- Drives the roll reducer at the front of a robot's forearm from a gear wheel at its rear: 27 N m at peak, up to 2,975 rpm, both ways.
- Datum: rear face of the shaft's only bearing (50 × 80 × 16), positions forward.
- Wheel hub: bore 50, −41 to 0, keyway 14 wide. A second shaft's bearing ends at −41, and the circlip ahead of it at −39.5.
- The bearing must be held against the hub in both directions.
- Lip seals for 50 run at 20 to 28 and 572 to 580, with grease outside them and a dry space between.
- Reducer input: socket 50, from 597 to 650, keyway 14 wide.
- Another shaft, 35 across, turns inside at its own speed. It goes in from the rear with a guide bush on it, 37 across, which ends up at 628 to 644 and must run clear.
- 600 a year.

The shaft inside and the bearing outside leave little choice: a tube of 50 with a bore of 38, which clears the 35 shaft by 1.5 all round, and the bush on it by 0.5. Torque is no issue, as 27 N m gives under 2 MPa in the plain tube. What sets the wall is the keyseats: they are 4 deep, and 2 mm remains under them.

I saw it 687 long from hardened and tempered 42CrMo4 tube, cut a circlip groove just ahead of the bearing and mill a keyseat near each end. The bearing then sits between hub and circlip.

The seals rub at π × 0.05 × 2,975 / 60 = 7.8 m/s, which would wear a groove in soft steel. So the tube is induction-hardened from 10 behind the rear seal to 10 ahead of the front one, clear of both keyseats. The seal tracks are ground last, by plunging, so that no spiral marks pump grease past the lips.

CAD program (CadQuery, mm):

```python
"""Outer shaft. z runs forward; the rear face of its bearing lies at z = 296."""

import cadquery as cq

K5 = 0.01  # shafts are ground so much over their size, and the bores of pressed gears so much under it
LOW50 = (50, 14, 6, 4)
J4_REDUCER = {"flange_z": (30, 55)}
B6007 = (35, 62, 14)
B6010 = (50, 80, 16)
SHAFT_CIRCLIPS = {50: {"groove": 47, "width": 2.15}}  # DIN 471, by shaft
FOREARM_ROOT = 300
FOREARM_END = 915
J4_CARRIER_X = FOREARM_END + J4_REDUCER["flange_z"][1]
WRIST_DRIVES = {"J4": {"x": 215}}
SHAFT_CHAMFER = 0.3

SPIGOT_END = FOREARM_ROOT - 12
SHAFT_BEARING_X = SPIGOT_END + 8
J4_SEAT = 40
MIDDLE_BEARING_X = WRIST_DRIVES["J4"]["x"] + J4_SEAT - B6007[2]
CIRCLIP_ROOM = 3  # between a bearing and the end of the tube ahead of it

bore = 38
start = MIDDLE_BEARING_X + B6007[2] + CIRCLIP_ROOM
end = J4_CARRIER_X - 25
length, inset = 32, 4
keys = (start + inset + length / 2, end - inset - length / 2)


def key_shape(key, length, z=0):
    """A round-ended key as it lies on +x of a shaft."""
    d, width, height, seat = key
    return cq.Workplane("YZ", origin=(d / 2 - seat, 0, z)).slot2D(length, width, 90).extrude(height)


d = LOW50[0]
clip = SHAFT_CIRCLIPS[d]

part = (
    cq.Workplane("XY", origin=(0, 0, start))
    .circle((d + K5) / 2)
    .extrude(end - start)
    .edges("%CIRCLE")
    .chamfer(SHAFT_CHAMFER)
    .faces("<Z")
    .workplane(origin=(0, 0, start))
    .hole(bore)
)

for z in keys:
    part = part.cut(key_shape(LOW50, length, z))

groove = (
    cq.Workplane("XY", origin=(0, 0, SHAFT_BEARING_X + B6010[2]))
    .circle((d + 1) / 2)
    .circle(clip["groove"] / 2)
    .extrude(clip["width"])
)

result = part.cut(groove)
```
